When a servo is screwed to a plywood tray, something must stop the screw from crushing its rubber isolator. The isolator is 6 mm high when free, has a 3.2 mm bore, and should end up squeezed by about 0.4 mm however hard the user turns the screw. The screw is 2.2 mm thick with a 6 mm washer head, and the wood under the isolator is soft. Parts see vibration, damp air and fuel residue. There are four to a servo and 50,000 servos a year, so 200,000 pieces.

This is a hard stop: the screw's head lands on one end and the tray supports the other. At 200,000 a year I draw it from 0.4 mm brass strip in an eyelet press, since turning would waste most of the bar. C260 draws well and doesn't rust.

The tube is 3.2 mm outside, to fill the rubber's bore, and 2.4 mm inside, which leaves 0.1 mm round the screw.

The overall length is 6 mm including the 0.4 mm flange. The rubber therefore has 5.6 mm between flange and screw head, which is the 0.4 mm squeeze asked for, and further tightening goes into the brass.

The flange is 5.6 mm across and goes against the tray, where it spreads the clamping force over soft wood better than the tube's bare edge would. The strip turns into the tube over a 0.6 mm radius on the rubber's side.

CAD program (build123d, mm):

```python
"""Eyelet."""

from build123d import *

TAB_T = 2.5
GROMMET_FLANGE = 1.75
EYELET_D, EYELET_FLANGE_D = 3.2, 5.6
EYELET_T, EYELET_BEND = 0.4, 0.6
GROMMET_H = TAB_T + 2 * GROMMET_FLANGE

bore_r, r = EYELET_D / 2 - EYELET_T, EYELET_D / 2
with BuildPart() as eyelet:
    with BuildSketch(Plane.XZ) as section:
        Polygon((bore_r, 0), (EYELET_FLANGE_D / 2, 0), (EYELET_FLANGE_D / 2, EYELET_T), (r, EYELET_T), (r, GROMMET_H), (bore_r, GROMMET_H), align=None)
        fillet(section.vertices().sort_by_distance((r, EYELET_T))[0], EYELET_BEND)
        fillet(section.vertices().sort_by_distance((bore_r, 0))[0], EYELET_BEND + EYELET_T)
    revolve(axis=Axis.Z)

result = eyelet.part
```
